- Datum: middle of the panel's front at shelf level; x right, y inward, z up (mm).
- The part is floor and sides of a box that slides on a steel shelf and must touch it electrically. Sides at x = ±101.5.
- Cover: face back at y = 1, top's underside z = 49, rear wall's front y = 127; its flanges hang inside the sides, z = 36 to 49. The face's side edges turn back to y = 4, in line with the sides.
- 3.2 rivets: face x = -93.5, 3, 93.5, z = 10; sides y = 28, 112, z = 42.5; rear x = ±45, z = 7 and x = ±93.5, z = 25.
- Steel lever, z = 1.9 to 3.4, enters right of x = -16 and sweeps through the right side up to y = 30. Its pivot, x = 88, y = 11, has a 5 mm tail and a 7.5 × 0.6 roll below the floor; 500 N.
- Open, the lever's straight flank lies along x = 59 and needs a stop: 220 N at y = 39.
- Clinch nut, 4.2 shank: x = -5.7, z = 12.5.
- 50,000 yearly.

The floor must be flat for contact, yet the pivot's roll has to hide beneath it. A glide embossed 0.9 high solves both. It carries the lever at z = 1.9 over 110 × 14 and leaves the 0.6 roll 0.3 above the shelf.

Galvanised DX51D, 1.0 thick, gives bare zinc on the shelf without plating. At the pivot, 500 N on 5 × 1 is 100 MPa. A progressive die does all but the tall side walls, which are folded on a brake.

- **Front flange.** It rises to z = 19, holds the nut and bridges the lever from z = 3.8. An ear riveted inside the right wall ties its free end.
- **Right wall.** A notch to y = 30 lets the lever through.
- **Stop.** A lanced tab, 5 wide, meets the lever edge-on: 220 × 1.65 / (1 × 5² / 6) is about 87 MPa.
- **Rear.** A lip on the floor and laps on the walls close the corners and take the rear rivets.

CAD program (FreeCAD, mm):

```python
"""Tray."""

import math

import FreeCAD as App
import Part
from FreeCAD import Vector

WIDTH = 203
DEPTH = 128
T, R = 1.0, 0.8  # sheet and inside bend radius
FIT = 0.15  # room on each side where shell and tray nest, which the rivets draw shut
CORNER, EASE = 2, 0.5  # radii of handled corners, and of slots and the side walls' top corners
BEND, STACK = T + R, 2 * T + FIT
FACE_X = WIDTH / 2 - BEND  # where the side bends of face and floor begin
TOP_X = FACE_X - T - FIT  # where the ear's bend begins, in line with those of the cover's flanges
FACE_LOW, SKIRT_END = 3.8, -16  # the front flange's lower edge over the lever, and the x from which it is cut back
SIDE_Y, SIDE_TOP = (4.5, 124.5), 49.8
FLOOR_Y, NOTCH_END = 3, 30  # the floor's edge under the lever, and the right wall's notch for the fork
GLIDE_AT, GLIDE_L, GLIDE_W, GLIDE_H, GLIDE_R = (41.5, 13), 110, 14, 0.9, 4  # emboss that carries the lever and shuts the slot under it
FRONT_TOP, EAR_END = 19, 17  # the tray's front flange, and its ear inside the right wall
LIP_X, LIP_TOP, LAP_X, LAP_Z = 88, 12, 88.5, (2.3, 48)  # the floor's rear lip, and the side walls' laps that shut the rear corners
STOP_W, STOP_L, STOP_REACH = 5, 4, 28  # lance whose edge stops the lever's heel
RIVET_HOLE = 3.3
RIVET_SINK = 5.8
RIVET_CONE = 120
INNER_HOLE = 3.4
RIVET_Z, FACE_RIVET_XS = 10, (-93.5, 3, 93.5)
SIDE_RIVET_YS, SIDE_RIVET_Z, EAR_RIVET_Y = (28, 112), 42.5, 11
LIP_RIVET, LAP_RIVET = (45, 7), (93.5, 25)  # x and z
PIVOT_X = 88
PIVOT_Y = 11
SWING = 48
LEVER_Z = T + GLIDE_H
HEEL_ROOT = (-30, 12)
SCREW_X = -5.7
SCREW_Z = 12.5
TAIL_HOLE = 5.1
NUT_HOLE = 4.2
HEEL_X = HEEL_ROOT[0] * math.cos(math.radians(SWING)) - HEEL_ROOT[1] * math.sin(math.radians(SWING))
STOP_AT = (PIVOT_X + HEEL_X - STOP_W / 2, PIVOT_Y + STOP_REACH + STOP_L / 2)

ORIGIN, X, Y, Z = Vector(0, 0, 0), Vector(1, 0, 0), Vector(0, 1, 0), Vector(0, 0, 1)
XY = App.Rotation()
XZ = App.Rotation(X, 90)
YZ = App.Rotation(Vector(1, 1, 1), 120)


def bent(origin, rotation, corner, ends, t=T, r=R):
    """Section of a sheet t thick with one square bend of inside radius r.

    corner is where the legs' middle lines meet; ends are the x and y at which the legs end.
    """
    (x, y), (x_end, y_end) = corner, ends
    i, j = math.copysign(1, x_end - x), math.copysign(1, y_end - y)
    x, y = x - i * t / 2, y - j * t / 2  # outside corner
    a, b = abs(x_end - x), abs(y_end - y)
    bend = t + r
    inner, outer = bend - r * math.sqrt(0.5), bend - bend * math.sqrt(0.5)  # middles of the arcs

    def at(u, v):
        return Vector(x + i * u, y + j * v, 0)

    curves = [
        Part.LineSegment(at(a, 0), at(a, t)),
        Part.LineSegment(at(a, t), at(bend, t)),
        Part.Arc(at(bend, t), at(inner, inner), at(t, bend)),
        Part.LineSegment(at(t, bend), at(t, b)),
        Part.LineSegment(at(t, b), at(0, b)),
        Part.LineSegment(at(0, b), at(0, bend)),
        Part.Arc(at(0, bend), at(outer, outer), at(bend, 0)),
        Part.LineSegment(at(bend, 0), at(a, 0)),
    ]
    section = Part.Face(Part.Wire([c.toShape() for c in curves]))
    section.Placement = App.Placement(Vector(*origin), rotation)
    return section


def fillet(shape, radius, points):
    """Round the edges whose middles are nearest to the points."""
    edges = [min(shape.Edges, key=lambda e: (e.CenterOfMass - Vector(*p)).Length) for p in points]
    return shape.makeFillet(radius, edges)


mid, side, ear = T / 2, WIDTH / 2 - T / 2, TOP_X + R + T / 2
front, rear = STACK - mid, DEPTH - STACK + mid

# side walls; the flat floor slides on the shelf
half = bent((0, SIDE_Y[0], 0), XZ, (side, mid), (0, SIDE_TOP)).extrude(Y * (SIDE_Y[1] - SIDE_Y[0]))
half = fillet(half, EASE, [(side, y, SIDE_TOP) for y in SIDE_Y])
tray = half.fuse(half.mirror(ORIGIN, X))

# notch for the fork
tray = tray.cut(Part.makeBox(BEND, NOTCH_END, FACE_LOW, Vector(FACE_X, 0, 0)))
tray = tray.fuse(Part.makeBox(2 * FACE_X, SIDE_Y[0] - FLOOR_Y, T, Vector(-FACE_X, FLOOR_Y, 0))).removeSplitter()
tray = fillet(tray, CORNER, [(FACE_X, FLOOR_Y, mid)])

# front flange
flange = bent((-FACE_X, 0, 0), YZ, (front, mid), (SIDE_Y[0], FRONT_TOP)).extrude(X * (FACE_X + SKIRT_END))
flange = fillet(flange, CORNER, [(-FACE_X, front, FRONT_TOP)])
# it bridges the lever and ends in the ear
bridge = bent((0, 0, FACE_LOW), XY, (ear, front), (SKIRT_END, EAR_END)).extrude(Z * (FRONT_TOP - FACE_LOW))
bridge = fillet(bridge, CORNER, [(ear, EAR_END, z) for z in (FACE_LOW, FRONT_TOP)])
# rear lip
lip = bent((-LIP_X, 0, 0), YZ, (rear, mid), (SIDE_Y[1], LIP_TOP)).extrude(X * (2 * LIP_X))
lip = fillet(lip, CORNER, [(x, rear, LIP_TOP) for x in (-LIP_X, LIP_X)])
# laps
lap = bent((0, 0, LAP_Z[0]), XY, (side, rear), (LAP_X, SIDE_Y[1])).extrude(Z * (LAP_Z[1] - LAP_Z[0]))
lap = fillet(lap, CORNER, [(LAP_X, rear, z) for z in LAP_Z])
tray = tray.multiFuse([flange, bridge, lip, lap, lap.mirror(ORIGIN, X)]).removeSplitter()

# glide; it is drawn without its radii
length, width = GLIDE_L + 2 * GLIDE_H, GLIDE_W + 2 * GLIDE_H
x, y = GLIDE_AT[0] - length / 2, GLIDE_AT[1] - width / 2
glide = Part.makeBox(length, width, 2 * GLIDE_H, Vector(x, y, -GLIDE_H))
glide = fillet(glide, GLIDE_R + GLIDE_H, [(x + u, y + v, 0) for u in (0, length) for v in (0, width)])
glide = glide.makeChamfer(GLIDE_H, [e for e in glide.Edges if e.CenterOfMass.z > GLIDE_H / 2])
tray = tray.fuse(glide.translated(Z * T)).cut(glide)

# countersunk rivet holes in the side walls
sink_depth = (RIVET_SINK - RIVET_HOLE) / 2 / math.tan(math.radians(RIVET_CONE / 2))
rivets = [(s, y, SIDE_RIVET_Z) for s in (1, -1) for y in SIDE_RIVET_YS] + [(1, EAR_RIVET_Y, RIVET_Z)]
holes = []
for s, y, z in rivets:
    at = Vector(s * WIDTH / 2, y, z)
    holes.append(Part.makeCylinder(RIVET_HOLE / 2, T, at, X * -s))
    holes.append(Part.makeCone(RIVET_SINK / 2, RIVET_HOLE / 2, sink_depth, at, X * -s))

# rivet holes in front flange, ear, rear lip and laps
for x in FACE_RIVET_XS:
    holes.append(Part.makeCylinder(INNER_HOLE / 2, STACK, Vector(x, 0, RIVET_Z), Y))
holes.append(Part.makeCylinder(INNER_HOLE / 2, T, Vector(ear - mid, EAR_RIVET_Y, RIVET_Z), X))
for s in (-1, 1):
    for x, z in (LIP_RIVET, LAP_RIVET):
        holes.append(Part.makeCylinder(INNER_HOLE / 2, STACK, Vector(s * x, DEPTH - STACK, z), Y))

# holes for the nut and the lever's pivot
holes.append(Part.makeCylinder(NUT_HOLE / 2, STACK, Vector(SCREW_X, 0, SCREW_Z), Y))
holes.append(Part.makeCylinder(TAIL_HOLE / 2, LEVER_Z, Vector(PIVOT_X, PIVOT_Y, 0), Z))
for hole in holes:
    tray = tray.cut(hole)

# stop; its root is drawn without the bend's radius
x, y = STOP_AT[0] - STOP_W / 2, STOP_AT[1] - STOP_L / 2
tray = tray.cut(Part.makeBox(STOP_W, STOP_L, T, Vector(x, y, 0)))
tray = tray.fuse(Part.makeBox(STOP_W, T, STOP_L + mid, Vector(x, y - T / 2, 0)))

result = tray.removeSplitter()
Part.show(result)
```
